- Oil cools a transformer's low-voltage coil by rising through a gap around it. This part keeps that gap open and even.
- The coil is oval: two half circles joined by short straights. One part serves each half, and the half circle's centre is the datum.
- The coil's face has a radius of 101 mm, and an insulating tube around it has an inner radius of 107 mm.
- Coil and end rings together are 400 mm high, and so is the tube. Oil enters at the bottom and leaves at the top.
- Tube and high-voltage coil are wound over this part, so it carries their pressure inward to the coil.
- It lies between two windings and must insulate.
- It is dried under vacuum, then stays in mineral oil at up to 100 °C for the transformer's life.
- Three coils a transformer, 600 transformers: 3600 a year.

A corrugated sheet can touch both walls and still leave upright channels for the oil. I cut it from 1 mm pressboard, which insulates and soaks up oil, and fold it into waves that follow the half circle.

The waves fill the 6 mm gap exactly: 11 crests touch the tube and 10 touch the coil. Outer crests are about 31 mm apart, so the tube is held at short steps while the next winding is pulled tight over it. The crests are rounded to 4 mm inside, because a sharp fold would crack the board and press a line into the coil's paper.

The board takes up little of the passage. Its edge covers about 334 mm² of the 1900 mm² under its arc, so some four fifths stay open.

It spans 175° and stops just short of the straights, so the two halves never overlap. At 400 mm high it supports the tube from end to end.

The part in OpenSCAD (millimetres):

```openscad
// Inner duct board.

$fn = 96;

LIMB_H = 410;
LV_BUILD = 16;
WRAP_R = 83;
WRAP_T = 2;
// each oil duct is two half shells of corrugated board
DUCT = 6;
DUCT_BOARD_T = 1;
DUCT_WAVES = 10;
DUCT_ARC = 175;
DUCT_CREST_R = 4;
LV_R = WRAP_R + WRAP_T;
BARRIER_R = LV_R + LV_BUILD + DUCT;
YOKE_GAP = 5;
COIL_H = LIMB_H - 2 * YOKE_GAP;
CREST_STEPS = 16;  // facets along each rounded crest

function spaced(count, pitch) = [for (i = [0 : count - 1]) (i - (count - 1) / 2) * pitch];

function polar(radius, angle) = radius * [cos(angle), sin(angle)];

function reversed(points) = [for (i = [len(points) - 1 : -1 : 0]) points[i]];

// Centres of the rounded crests, which touch the inner and the outer wall in turn.
function crest_centres(inner, outer, count = DUCT_WAVES, arc = DUCT_ARC) =
    let (crest = DUCT_CREST_R + DUCT_BOARD_T,
         angles = spaced(2 * count + 3, arc / (2 * count + 1)))
    [for (i = [0 : len(angles) - 1])
        polar(i % 2 == 1 ? outer - crest : inner + crest, angles[i])];

// Direction of the flank that joins crest i to the next one, tangent to both.
function heading(centres, i) =
    let (d = centres[i + 1] - centres[i],
         lean = asin((2 * DUCT_CREST_R + DUCT_BOARD_T) / norm(d)))
    90 + atan2(-d.x, d.y) + (i % 2 == 1 ? lean : -lean);

// Middle of flank i, moved sideways from the centre line.
function flank_middle(centres, i, shift) =
    (centres[i] + centres[i + 1]) / 2 + polar(shift, heading(centres, i) + 90);

// One face of the board, at a sideways distance from its centre line.
function board_side(centres, shift) =
    let (last = len(centres) - 2, radius = DUCT_CREST_R + DUCT_BOARD_T / 2)
    [
        flank_middle(centres, 0, shift),
        for (i = [1 : last])
            let (side = i % 2 == 1 ? -1 : 1,
                 from = heading(centres, i - 1),
                 to = heading(centres, i))
            for (k = [0 : CREST_STEPS])
                centres[i] + polar(radius + side * shift,
                                   from + (to - from) * k / CREST_STEPS + side * 90),
        flank_middle(centres, last, shift)
    ];

module duct_board(centres, height = COIL_H) {
    linear_extrude(height = height, center = true)
        polygon(concat(board_side(centres, DUCT_BOARD_T / 2),
                       reversed(board_side(centres, -DUCT_BOARD_T / 2))));
}

INNER_WAVES = crest_centres(BARRIER_R - DUCT, BARRIER_R);

duct_board(INNER_WAVES);
```
